We're after the scrubbing surface of a pool robot's front roller. It should always touch the floor, but the robot's nose weighs only 4 N in water and must not be lifted or bounced.

The roller's axis is 43 mm above the floor and turns at 70 rpm. The housing round it has a radius of 48 mm. The carrier is a rigid core 132 mm long, 63 mm across at the inner end and 60.4 mm at the outer, where the brush is pushed on. It has four lengthwise grooves, 1.3 mm deep, 3.2 mm wide at the inner end and 5.6 mm at the outer. A jam puts 1.7 N·m on the part.

It must be replaceable without glue and last in chlorine and on rough plaster. Volume is 40,000 a year.

Soft fins wipe tiles and give way on steps, so this is one TPE moulding: a sleeve with 16 straight fins, drawn out of the mould along its axis.

On the core the fins reach a radius of 44.2 mm, so that the floor bends each by 1.2 mm. A fin touches over 2 x acos(43 / 44.2) = 27 degrees, and they stand 22.5 degrees apart, so one is always down. Thirteen fins, at 27.7 degrees, would leave gaps and make the nose bounce. Each fin thins from 2.7 mm at its root to 1 mm at its tip, so the tip bends first.

The bore is 1.3 mm smaller than the core on diameter, about 2% of stretch, which holds the sleeve without glue. But the stretch also pushes the fins out by about 0.6 mm, so they are moulded to a radius of 43.6 mm. Moulded to 44.2 mm, they would reach 44.8 mm on the core, and the floor would bend them by 1.8 mm, half as much again as meant, and that would lift the nose. Four inner ridges lie in the core's grooves and take the torque of a jam. They widen toward the outer end, so they enter freely and fit closely once home. Whether a fin lifts the nose on rough plaster is to be tested.

CAD program (CadQuery, mm):

```python
"""Brush sleeve. z runs along the roller's axis, outward from the robot's middle; the sleeve's inner end is at z = 9."""

import cadquery as cq

ROLLER_Z = 43
BRUSH_BITE = 1.2  # the floor bends each fin so much, and one is always on it; more would lift the nose, which weighs only 4 N in water
FIN_PUSH = 0.6  # the sleeve's stretch on its core pushes the fins out by so much; FIN_R is their radius as moulded
ROLLER_X, ROLLER_L, FIN_R, SLEEVE_R, FINS, FIN_ANGLE = 9, 132, ROLLER_Z + BRUSH_BITE - FIN_PUSH, 33, 16, 15
CORE_R = 31.5
CORE_TIP_R = 30.2
SLEEVE_GRIP = 0.65


def around(shape, count, start=0):
    return [shape.rotate((0, 0, 0), (0, 0, 1), start + 360 * k / count) for k in range(count)]


def core_keys():
    """Four ridges in the sleeve, which lie in grooves of the core."""
    key = (
        cq.Workplane("XY", origin=(0, 0, ROLLER_X))
        .moveTo(CORE_R + 0.8, 0)
        .rect(4, 3)
        .workplane(offset=ROLLER_L)
        .moveTo(CORE_TIP_R + 0.8, 0)
        .rect(4, 3 + 2.4)
        .loft(ruled=True)
    )
    return around(key.intersect(cq.Workplane("XY").circle(SLEEVE_R - 0.5).extrude(end)), 4)


fin = (
    cq.Workplane("XY", origin=(0, 0, ROLLER_X))
    .polyline([(SLEEVE_R - 0.8, -1.4), (FIN_R, -0.5), (FIN_R, 0.5), (SLEEVE_R - 0.8, 1.4)])
    .close()
    .extrude(ROLLER_L)
)
end = ROLLER_X + ROLLER_L
sleeve = (
    cq.Workplane("XZ")
    .polyline([(CORE_R - SLEEVE_GRIP, ROLLER_X), (SLEEVE_R, ROLLER_X), (SLEEVE_R, end), (CORE_TIP_R - SLEEVE_GRIP, end)])
    .close()
    .revolve(360, (0, 0, 0), (0, 1, 0))
)
for ridge in around(fin, FINS, FIN_ANGLE) + core_keys():
    sleeve = sleeve.union(ridge)

result = sleeve
```
